This plate closes the magnetic circuit at the rear of a subwoofer motor. On its front face, the datum, is glued a ferrite ring of 190 mm outside and 90 mm inside diameter. An aluminium tube, 87.9 mm outside and 80 mm inside, must be located on the axis within that ring, with its end 3 mm below the face. A steel pole of 74.2 mm diameter, with a 12 mm radius bore and a 50 mm press spigot 14 mm long, stands in the middle. The voice coil, 78.8 mm across, runs round the pole; its tail rests 15.7 mm ahead of the face and can travel 40 mm back. A plastic cover of 198.5 mm inside diameter surrounds the plate. Up to 70 mm is free behind the face, and 10,000 are needed a year.

The coil's tail can reach 40 - 15.7 = 24.3 mm below the magnet face, so the plate needs a well. It is 85 mm across and 28 mm deep, which leaves 3.7 mm under the tail.

The plate must carry flux, so it is mild steel. A flat plate thick enough for the well would be 43 mm all over. Instead it is forged as a dish: 11 mm thick at the rim, with a boss of about 116 mm behind the well. The 15 mm web there offers 2π × 37.1 × 15 = 3500 mm² of steel at the pole's edge, close to the pole's own 3870 mm². Large radii on the back suit the forging.

An 88 mm seat, 3 mm deep, centres the aluminium tube. Magnet face, seat, well and the 50 mm bore are turned in one chucking, so the pole stands square and central. The rim is 197 mm, which passes inside the cover.

The part in FreeCAD (millimetres):

```python
"""Back plate."""

import math

import FreeCAD as App
import Part
from FreeCAD import Vector

SPIGOT_D = 50
BACK_R, BACK_T, BUMP_R, BUMP_T, WELL_R, WELL_DEPTH = 98.5, 11, 58, 15, 42.5, 28
SHORT_SEAT_D = 88
SHORT_SEAT_H = 3


def outline(*corners):
    """A closed outline, in radius and height; a third number rounds that corner."""
    points = [Vector(c[0], 0, c[1]) for c in corners]
    bends = []
    for i, corner in enumerate(corners):
        point = points[i]
        if len(corner) < 3:
            bends.append([point])
            continue
        radius = corner[2]
        back = (points[i - 1] - point).normalize()
        ahead = (points[(i + 1) % len(points)] - point).normalize()
        half = back.getAngle(ahead) / 2
        reach = radius / math.tan(half)
        middle = point + (back + ahead).normalize() * (radius / math.sin(half) - radius)
        bends.append([point + back * reach, middle, point + ahead * reach])

    edges = []
    for i, bend in enumerate(bends):
        edges.append(Part.LineSegment(bends[i - 1][-1], bend[0]).toShape())
        if len(bend) == 3:
            edges.append(Part.Arc(*bend).toShape())
    return Part.Wire(edges)


def bump():
    """The forged back of the back plate, which makes room for the well."""
    return [(BUMP_R, -WELL_DEPTH - BUMP_T, 5), (BUMP_R + 1.5, -WELL_DEPTH + 2, 8), (BACK_R - 18, -BACK_T, 8)]


bore, seat = SPIGOT_D / 2, SHORT_SEAT_D / 2
profile = outline((bore, -WELL_DEPTH - BUMP_T), *bump(), (BACK_R, -BACK_T), (BACK_R, 0), (seat, 0), (seat, -SHORT_SEAT_H, 0.8),
                  (WELL_R, -SHORT_SEAT_H), (WELL_R, -WELL_DEPTH, 0.8), (bore + 1, -WELL_DEPTH), (bore, -WELL_DEPTH - 1))
plate = Part.Face(profile).revolve(Vector(0, 0, 0), Vector(0, 0, 1), 360)

result = plate
Part.show(result)
```
